Twelve iron teeth, each wound on its own, close into the stator ring of a servo motor. Design the iron of one tooth, 51 mm long. Datum: the motor's axis, with x out along the tooth.

- Housing: aluminium, bore 80 H7, heated to 180 °C for assembly. It must still grip the ring at 110 °C.
- Rotor: 37.5 mm diameter, eight poles, 6000 rpm, so the flux alternates at 400 Hz. Running gap 0.5 mm.
- Coil: 60 turns of 0.75 mm wire, 0.83 mm over its enamel, on 0.25 mm insulation.
- End caps: each has a tight peg of 1.4 mm at x = 35.7.
- Retaining rings: pegs up to 1.46 mm thick at radius 37.9, 7.5° off the tooth's centre line.
- A 3 mm pin in the housing reaches in to radius 38.85, on the centre line of any one tooth.
- Needed: iron for 240,000 teeth a year.

At 400 Hz eddy currents call for thin, low-loss sheet, so each tooth is a pack of 146 stampings in 0.35 mm M270-35A, 51.1 mm long. That makes 35 million a year, all from one die. The strip's bonding varnish holds the pack together.

The tooth is 5.8 mm wide with an 8.4 mm tip. The slot runs from x = 20.5 to 34.5 and leaves 51 mm² beside the tooth for copper, where 60 turns in square rows need 42 mm². Behind it stands a yoke of up to 5.5 mm, which narrows to 4.3 mm at the joints.

One flank of the yoke has a round tongue and the other a groove, so neighbours key together. The free ring measures 80.15 mm over a bore of 80 mm. Aluminium outgrows steel by about 0.08 mm at 110 °C, so 0.07 mm of grip remains, or 0.04 mm in the widest bore that H7 allows, 80.03 mm.

Two holes take the pegs of cap and ring. A slot 3.1 mm wide in the back takes the housing's pin, and since every tooth has it, any tooth may meet the pin.

The model, in CadQuery:

```python
"""Stator lamination."""

import math
import cadquery as cq

DOWEL_SLIP = 3.1
TEETH = 12
STATOR_OD, STATOR_BORE = 80, 38.5
SHEET = 0.35
SHRINK_FIT = 0.15  # the free ring of teeth over the bore; into the housing at 180 C, and still 0.04 to 0.07 tight, across the bore's H7, with the housing at 110 C
RING_SQUEEZE = 0.025  # the teeth stand so far inside their free ring: 0.1 of the fit lies at their backs, and 0.05 in their joints
BACK_GROOVE_X = 38.7
TOOTH_W, TIP_W = 5.8, 8.4
TIP_X, YOKE_X = 20.5, 34.5  # the slot's two ends, along the tooth
TONGUE_AT, TONGUE_R = 37.6, 1
PEG_AT = 37.9
PEG_ANGLE = 7.5
PEG_HOLE = 1.5
CAP_PEG_X = 35.7
CAP_PEG = 1.4
LINER_T = 0.25


def polar(radius, degrees):
    return radius * math.cos(math.radians(degrees)), radius * math.sin(math.radians(degrees))


def sector(inner, outer, middle, arc):
    start, end = middle - arc / 2, middle + arc / 2
    return (
        cq.Workplane("XY")
        .moveTo(*polar(inner, start))
        .lineTo(*polar(outer, start))
        .threePointArc(polar(outer, middle), polar(outer, end))
        .lineTo(*polar(inner, end))
        .threePointArc(polar(inner, middle), polar(inner, start))
        .close()
    )


PITCH = 360 / TEETH

# half a slot on each side
half_slot = (
    cq.Workplane("XY")
    .polyline([(15, TIP_W / 2), (TIP_X, TIP_W / 2), (TIP_X, TOOTH_W / 2), (YOKE_X, TOOTH_W / 2), (YOKE_X, 15), (15, 15)])
    .close()
    .extrude(SHEET)
    .edges("|Z")
    .edges("<Y")
    .fillet(2 * LINER_T)
)

tongue = cq.Workplane("XY").moveTo(*polar(TONGUE_AT, PITCH / 2)).circle(TONGUE_R - 0.02).extrude(SHEET)

# for the stacking fixture and the housing's pin
back_groove = (
    cq.Workplane("XY")
    .box(DOWEL_SLIP, DOWEL_SLIP, SHEET, centered=(False, True, False))
    .edges("|Z")
    .fillet(0.3)
    .translate((BACK_GROOVE_X, 0, 0))
)

lamination = (
    sector(STATOR_BORE / 2 + RING_SQUEEZE, (STATOR_OD + SHRINK_FIT) / 2, 0, PITCH)
    .extrude(SHEET)
    .translate((-RING_SQUEEZE, 0, 0))
    .cut(half_slot)
    .cut(half_slot.mirror("XZ"))
    .union(tongue)
)

result = (
    lamination
    .pushPoints([polar(TONGUE_AT, -PITCH / 2)])
    .circle(TONGUE_R)
    .cutBlind(SHEET)
    .pushPoints([polar(PEG_AT, PEG_ANGLE)])
    .circle(PEG_HOLE / 2)
    .cutBlind(SHEET)
    .pushPoints([(CAP_PEG_X, 0)])
    .circle(CAP_PEG / 2)
    .cutBlind(SHEET)
    .cut(back_groove)
)
```
